A driven roller turns at 57 rpm on a fixed 12 mm steel axle under water. Something must keep its inner end off the robot's centre plate, leaving about 1 mm of end play.

Measure from the plate's face, which at the axle is a ring 12.3 to 18.9 mm across. The roller's plain bearing is acetal and has a lip 20 mm across and 1 mm thick, with its face at 5 mm. The roller's flat end, 75 mm across, lies behind it at 6 mm. When the robot is dragged sideways on the deck, full of water, the roller may push inward with up to 70 N. Grit and pool chemicals are always present. There are four places on each robot, so 8,000 a year.

It is a thrust washer that runs wet, so acetal: it slides without grease and does not swell. The bearing's lip is acetal too, and acetal wears faster against itself than against steel, but at 57 rpm the two rub at only about 0.05 m/s, and hard only while the robot is dragged. At 8,000 a year it is moulded.

A plain disc would meet only the bearing's lip. I make the ring 4.8 mm thick and recess its face 1 mm deep and 21 mm across, to match the 1 mm lip. Lip and recess floor, and roller end and rim, then both stand 1.2 mm apart and close together, so the thrust spreads over both. Even on the lip alone, 70 N over about 190 mm² is under 0.4 MPa.

The outside is 26.5 mm, which leaves a rim nearly 3 mm wide round the recess. The bore is 12.4 mm, loose on the axle, so the ring slides on by hand and can float. The mould parts at the recessed face.

The model, in CadQuery:

```python
"""Axle spacer. Z = 0 is the recessed face, on the roller's side; Z runs toward the centre plate, whose face is at Z = 4.8."""

import cadquery as cq

FINE = 0.6
AXLE_D = 12
SPACER_D, SPACER_T, END_PLAY = 26.5, 4.8, 1  # END_PLAY is the depth of the recess for the bearing's lip, not the gap to the roller


spacer = (
    cq.Workplane("XY")
    .circle(SPACER_D / 2)
    .extrude(SPACER_T, taper=FINE)
    .faces("<Z")
    .workplane()
    .cboreHole(AXLE_D + 0.4, AXLE_D + 9, END_PLAY)
)

result = spacer
```
